One piece is to do two jobs in a cabinet door's latch: be the pivot of the finger paddle, and keep the latch's housing in the door without screws.

The housing sits in the door from the front, its bezel on the outer face. Let y = 0 be the middle of the housing, along the pivot. The cut-out's edges are at y = ±16.2. The housing's walls stand from y = 12 to 16 on either side, with a 2.6 mm bore in the first wall and 2.38 mm in the far one. Between them the paddle's ears, 2.6 mm thick with 2.6 mm bores, sit at y = ±9.2. All bores lie on one line, 1.25 mm behind the door's inner face. The part goes in from the -y side once the paddle is in place, and must not work loose as the paddle swings 25°.

Springs and finger each load the paddle with about 11 N, at right angles: 16 N on the pivot. Indoors, 2,000 a year.

A 2.5 mm rod through those bores touches the door's inner face, as its axis lies 1.25 mm behind it. Wherever it reaches past the cut-out, it stops the housing from coming out at the front. So I let it run on to y = 26 at one end, almost 10 mm past the edge. At the other it goes to y = -31.5 and turns through a right angle into a leg that lies along the door. The leg also gives a hold for pushing the rod in or drawing it out.

It is bent from mild steel wire, which takes the 5 mm bend easily, and zinc plated.

The last 14.5 mm are ground to 2.4 mm. This tip slips through the 2.6 mm bores and grips only in the far wall, by 0.02 mm. It begins at y = 11.5, so both ears turn on the full 2.5 mm.

Each ear puts 8 N on the rod, 4.8 mm from the wall's middle: 38 N·mm, or 25 MPa. That is low for this steel.

The model, in FreeCAD:

```python
"""Latch rod. It lies on the door's inner face, keeps the latch in its cut-out and is the paddle's pivot."""

import FreeCAD as App
import Part
from FreeCAD import Vector

ROD_D, ROD_END, ROD_KNEE, ROD_LEG, ROD_BEND, ROD_POINT = 2.5, 26, -31.5, 49.5, 5, 0.4
ROD_TIP = 2.4
ROD_TIP_L = 14.5

bend_y = ROD_KNEE + ROD_BEND

shank = Part.makeCylinder(ROD_D / 2, ROD_END - bend_y, Vector(0, bend_y, 0), Vector(0, 1, 0))
shank = shank.makeChamfer(ROD_POINT, [e for e in shank.Edges if e.CenterOfMass.y > ROD_END - 0.01])

tip_start = Vector(0, ROD_END - ROD_TIP_L, 0)
ring = Part.makeCylinder(ROD_D, ROD_TIP_L, tip_start, Vector(0, 1, 0))
ring = ring.cut(Part.makeCylinder(ROD_TIP / 2, ROD_TIP_L, tip_start, Vector(0, 1, 0)))
shank = shank.cut(ring)

profile = Part.Face(Part.Wire(Part.makeCircle(ROD_D / 2, Vector(0, bend_y, 0), Vector(0, -1, 0))))
bend = profile.revolve(Vector(-ROD_BEND, bend_y, 0), Vector(0, 0, -1), 90)

leg = Part.makeCylinder(ROD_D / 2, ROD_LEG - ROD_BEND, Vector(-ROD_BEND, ROD_KNEE, 0), Vector(-1, 0, 0))

rod = shank.multiFuse([bend, leg]).removeSplitter()

result = rod
Part.show(result)
```
